All drives of a microplate dispenser stand on one base, 1,000 a year, on five M4 studs 45 mm above the floor. From the middle of the carrier's rail (200 x 12 mm, along y), the studs are at (-10, -48), (42, -38), (-10, 112), (130, 28) and (130, 80). A 60 mm rail, square to the first, is centred on (66, 72) and carries the pump; its motor bracket has M3 screws at (122, 37) and (122, 63). A belt runs from a NEMA 17 motor below (25, -92.5) to an adjustable idler at (25, 107.5). The 45.4 mm carriages pass 3 mm above the base and need end stops: x 59 to 71 for the pump, y -75 to 75 for the carrier, whose home stop also opens a lever. Sensors take M3 screws at (26.5, -66), (-11, 47) and (85, 45.5). A 42.3 mm lift motor hangs through at (58 to 70, 112), and a circuit board at x 55 to 152, y -100 to 20 stays uncovered. Fitting tubes pushes the pump with 30 N along y, 120 mm up.

Both rails must lie flat and square to each other, which a bent sheet would not ensure. The base is therefore flat 6 mm plate of 6061 aluminium, laser cut, then tapped, reamed and anodised. Each rail is pushed against two 3 mm dowels before it is screwed down, so assembly needs no gauge.

Fitting tubes twists the part under the pump with 30 x 120 = 3,600 N mm. In a 68 mm wide strip that gives 3 x 3,600 / (68 x 6²) = 4.4 MPa. Stress is no concern, but twist is: half the thickness would twist eight times as far.

The outline steps back round the circuit board and leaves the lift motor about 2 mm at its nearest. Four reamed holes take 4 mm pins as end stops; the longer pin at home also works the lever.

The belt motor's screws are countersunk, because the carriage passes over one of them and a 3 mm high head would touch it. The idler's slot allows 4 mm of belt adjustment.

CAD program (FreeCAD, mm):

```python
"""Bed. The middle of the carrier's rail, from which the brief measures, is at (158, -52) here; the top face is on z = 0."""

import FreeCAD as App
import Part
from FreeCAD import Vector

TIP_Y = 10  # y of the dispensing tips and of the priming vessel under them, whose magnet one sensor detects
MAGNET_AT = (125.3, -15, 2)
NEST_AT = (67, -86, 85.5)
ARM_Y = -41
TRAVEL = 150
SHIFT = 12
DOWEL_D = 3
DOWEL_TIGHT = 2.98
BED_T = 6
BED = [(142, -166), (208, -166), (208, -32), (296, -32), (296, 36), (193, 36), (193, 67), (142, 67)]
BED_POSTS = [(148, -100), (200, -90), (148, 60), (288, -24), (288, 28)]
CAR_L = 45.4
PIN_D = 4
NEMA_PITCH = 31
PILOT = 22
RAIL_X, RAIL_Y, HOME_Y = 158, -52, NEST_AT[1] + ARM_Y
BELT_X = 183
PULLEY_Y = -144.5
BELT_SPAN = 200
CROSS_RAIL_X, CROSS_X, CROSS_Y, CROSS_FACE = 224, 229, 20, 266
TOWER_T = 8
TOWER_Y = (CROSS_Y - TOWER_T / 2, CROSS_Y + TOWER_T / 2)
NUT_REACH = 18
CROSS_NUT = (243, TOWER_Y[0] - NUT_REACH, 102)
BRACKET_SCREWS = [(14, -13), (14, 13)]
SENSOR_HOLE = 12  # from the sensing face
BELT_SENSOR = (RAIL_X + 14.5, -118)
CROSS_SENSOR = (243, CROSS_Y - 14.5)
VESSEL_SENSOR = (135, TIP_Y + MAGNET_AT[1])
RAIL_SIDE = 6 + DOWEL_D / 2
BED_DOWELS = [p for s in (-1, 1) for p in ((RAIL_X - RAIL_SIDE, RAIL_Y + s * 80), (CROSS_RAIL_X + s * 20, CROSS_Y + RAIL_SIDE))]
LEVER_STOP = (RAIL_X - 10, HOME_Y - (CAR_L + PIN_D) / 2)
BED_PINS = [(RAIL_X - 10, HOME_Y + TRAVEL + (CAR_L + PIN_D) / 2), (CROSS_X + (CAR_L + PIN_D) / 2, CROSS_Y + 10), (CROSS_X - SHIFT - (CAR_L + PIN_D) / 2, CROSS_Y + 10)]
CLEAR = {3: 3.4, 4: 4.5}
HEAD = {"ISO4762": {3: 5.5, 4: 7}, "ISO7380": {3: 5.7, 4: 7.6}, "ISO10642": {3: 6.72, 4: 8.96}}
Z = Vector(0, 0, 1)


def square(pitch, a=0, b=0):
    return [(a + i * pitch / 2, b + j * pitch / 2) for i in (-1, 1) for j in (-1, 1)]


def slot(x, y, length, width):
    """A slot along y, by its overall length."""
    r, h = width / 2, (length - width) / 2
    a, b = Vector(x + r, y - h, 0), Vector(x + r, y + h, 0)
    c, d = Vector(x - r, y + h, 0), Vector(x - r, y - h, 0)
    return Part.Face(Part.Wire([
        Part.LineSegment(a, b).toShape(),
        Part.Arc(b, Vector(x, y + h + r, 0), c).toShape(),
        Part.LineSegment(c, d).toShape(),
        Part.Arc(d, Vector(x, y - h - r, 0), a).toShape(),
    ]))


def bore(shape, mouths, way, d, depth):
    return shape.cut([Part.makeCylinder(d / 2, depth, Vector(*p), way) for p in mouths])


def countersunk(shape, mouths, way, m, depth):
    shape = bore(shape, mouths, way, CLEAR[m], depth)
    head = HEAD["ISO10642"][m]
    return shape.cut([Part.makeCone(head / 2, m / 2, (head - m) / 2, Vector(*p), way) for p in mouths])


def rail_holes(length):
    count = (length - 10) // 25 + 1
    return [25 * (k - (count - 1) / 2) for k in range(count)]


BELT_RAIL = 200
CROSS_RAIL = 60
BELT_RAIL_SCREWS = [(RAIL_X, RAIL_Y + rail_holes(BELT_RAIL)[k]) for k in (0, 2, 5, 7)]
CROSS_RAIL_SCREWS = [(CROSS_RAIL_X + x, CROSS_Y) for x in rail_holes(CROSS_RAIL)[::2]]
BRACKET_HOLES = [(CROSS_FACE + x, CROSS_NUT[1] + y) for x, y in BRACKET_SCREWS]
BED_THREADS = BELT_RAIL_SCREWS + CROSS_RAIL_SCREWS + BRACKET_HOLES + [(x + SENSOR_HOLE, y) for x, y in (BELT_SENSOR, VESSEL_SENSOR)] + [(CROSS_SENSOR[0], CROSS_SENSOR[1] - SENSOR_HOLE)]

down = Vector(0, 0, -BED_T)
bed = Part.Face(Part.makePolygon([Vector(*p, 0) for p in BED + BED[:1]])).extrude(down)
bed = bed.makeFillet(6, [e for e in bed.Edges if e.BoundBox.ZLength > BED_T / 2])
# the idler slides to tension the belt
bed = bed.cut(slot(BELT_X, PULLEY_Y + BELT_SPAN, 8.5, CLEAR[4]).extrude(down))
for d, places in ((3, BED_THREADS), (4, BED_POSTS), (PIN_D - 0.02, BED_PINS + [LEVER_STOP]), (DOWEL_TIGHT, BED_DOWELS), (PILOT + 0.1, [(BELT_X, PULLEY_Y)])):
    bed = bore(bed, [(*p, 0) for p in places], -Z, d, BED_T)
bed = countersunk(bed, [(*p, 0) for p in square(NEMA_PITCH, BELT_X, PULLEY_Y)], -Z, 3, BED_T)

result = bed
Part.show(result)
```
